Each of a drone's two spray nozzles needs a mount on the boom that carries it. Take the boom's axis as datum, with x forward and z up.

- The boom is a 10 mm square tube with a vertical 3.4 mm hole at the nozzle's station.
- The nozzle hangs behind the boom and points straight down. Its G1/4 shank is 13.16 mm across and 13 mm long, under a hexagon 16 mm across flats. A 5 mm back nut tightens from below.
- The nozzle makes a flat fan that must stay in line with the boom, also while the nut is tightened.
- Its hose lies on the boom, with the hose's centre at z = 9. The nozzle's inlet is 10.65 mm above its seat.
- Loads are the nozzle's weight, hose pull and hand tightening.
- It is constantly wet with disinfectant.
- 40 a year.

For the hose to run straight into the nozzle, the seat must lie at 9 - 10.65 = -1.65 mm. I put it on an ear behind a loop that slides over the boom.

The loop is 22 mm long with 2.5 mm walls. Its opening is 10.3 mm square, so it slides on but cannot turn. One vertical M3 screw through loop and boom fixes its place.

The nozzle's axis is 15.85 mm behind the boom's. That leaves 0.2 mm between the hexagon and the loop's rear wall, so the wall holds the hexagon while the nut is tightened and keeps the fan in line.

The ear is 6 mm thick, which leaves 7 mm of shank for the 5 mm nut. About 4 mm of material surrounds its 13.56 mm hole. Loop and ear have openings in two directions, so the part is printed in PA12 powder without supports.

CAD program (CadQuery, mm):

```python
"""Nozzle holder. A loop round the boom, which is its origin, with an ear astern; the loop's side keeps the nozzle's hexagon from turning."""

import cadquery as cq

M3_CLEAR = 3.4
LEG_D = 18
BOOM_W = 10
BOOM_Z = 81
SADDLE_WASHER_T = 2
BOOM_X = (LEG_D + BOOM_W) / 2 + SADDLE_WASHER_T
LOOP_WALL = 2.5
LOOP_PLAY = 0.3
LOOP_HALF = (BOOM_W + LOOP_PLAY) / 2 + LOOP_WALL
NOZZLE_SHANK = 13.16
NOZZLE_FLATS = 16
HOLDER_W, HOLDER_T = 22, 6
NOZZLE_X, NOZZLE_Z = BOOM_X - LOOP_HALF - NOZZLE_FLATS / 2 - 0.2, BOOM_Z - LOOP_HALF + HOLDER_T

seat = (NOZZLE_X - BOOM_X, 0, NOZZLE_Z - BOOM_Z)
ear = (
    cq.Workplane("XY", origin=(0, 0, seat[2]))
    .moveTo(0, HOLDER_W / 2)
    .lineTo(seat[0], HOLDER_W / 2)
    .threePointArc((seat[0] - HOLDER_W / 2, 0), (seat[0], -HOLDER_W / 2))
    .lineTo(0, -HOLDER_W / 2)
    .close()
    .extrude(-HOLDER_T)
)
loop = cq.Workplane("XY").box(2 * LOOP_HALF, HOLDER_W, 2 * LOOP_HALF).edges("|Y").fillet(2)
boom = cq.Workplane("XY").box(BOOM_W + LOOP_PLAY, HOLDER_W, BOOM_W + LOOP_PLAY)

holder = (
    ear.union(loop)
    .cut(boom)
    .copyWorkplane(cq.Workplane("XY", origin=(0, 0, LOOP_HALF)))
    .pushPoints([(0, 0)])
    .hole(M3_CLEAR)
    .copyWorkplane(cq.Workplane("XY", origin=seat))
    .pushPoints([(0, 0)])
    .cskHole(NOZZLE_SHANK + 0.4, NOZZLE_SHANK + 1.4, 90)
)

result = holder
```
